This part closes the top of a gantry leg and gives the beam's saddle a seat. It is joined for good to a 200 mm square steel tube with a 6 mm wall, and to ribs that reach 61 mm out from the tube's left and right faces, 75 mm before and behind its centre.

Take the tube's centre as datum, with y to the rear. The saddle above is flat, 430 x 250 mm and 25 mm thick. Four M16 bolts join it to your part at x = ±170, y = ±100. The rear two come down from above with a 3 mm washer and end in your part. The beam covers the front two, so they come up from below, through your part.

Worst load: 15 kN downward at y = -270, when a falling load is caught. The beam comes off at every change of site, so the threads get used. Yearly need: 240.

The load acts in front of the plate, so the saddle tries to tip over the front edge at y = -125. The rear bolts hold it: 15,000 x 145 / 225 = 9.7 kN, or 4.8 kN each.

The plate is 25 mm S235, laser-cut to the saddle's 430 x 250 mm. An M16 x 50 bolt passes the washer and the saddle and still finds 22 mm of steel thread, 1.4 diameters, which stands repeated use. S235 also welds readily to the tube and ribs.

The rear holes are tapped M16. The front ones are 18 mm clearance holes, for the bolts from below. A 120 mm opening in the middle lies well inside the tube's 188 mm bore, so it leaves the weld seat whole and saves 2.2 kg. The holes are drilled and tapped in a jig, so that any beam fits any leg.

The part in OpenSCAD (millimetres):

```openscad
// Cap plate.

$fn = 96;

CAP_L = 430;
CAP_D = 250;
CAP_T = 25;
CAP_R = 5;
CAP_BOLT_X = 170;
CAP_BOLT_Y = 100;
CAP_BOLT_D = 18;
CAP_TAP_D = 16;  // M16
VENT_D = 120;
eps = 0.01;

module slab(length, width, low, high, radius) {
    translate([0, 0, low])
        linear_extrude(high - low)
            offset(r = radius)
                square([length - 2 * radius, width - 2 * radius], center = true);
}

module through_hole(d) {
    translate([0, 0, -eps])
        cylinder(d = d, h = CAP_T + 2 * eps);
}

difference() {
    slab(CAP_L, CAP_D, 0, CAP_T, CAP_R);

    through_hole(VENT_D, $fn = 192);

    for (x = [-CAP_BOLT_X, CAP_BOLT_X]) {
        translate([x, -CAP_BOLT_Y, 0]) through_hole(CAP_BOLT_D);
        translate([x, CAP_BOLT_Y, 0]) through_hole(CAP_TAP_D);
    }
}
```
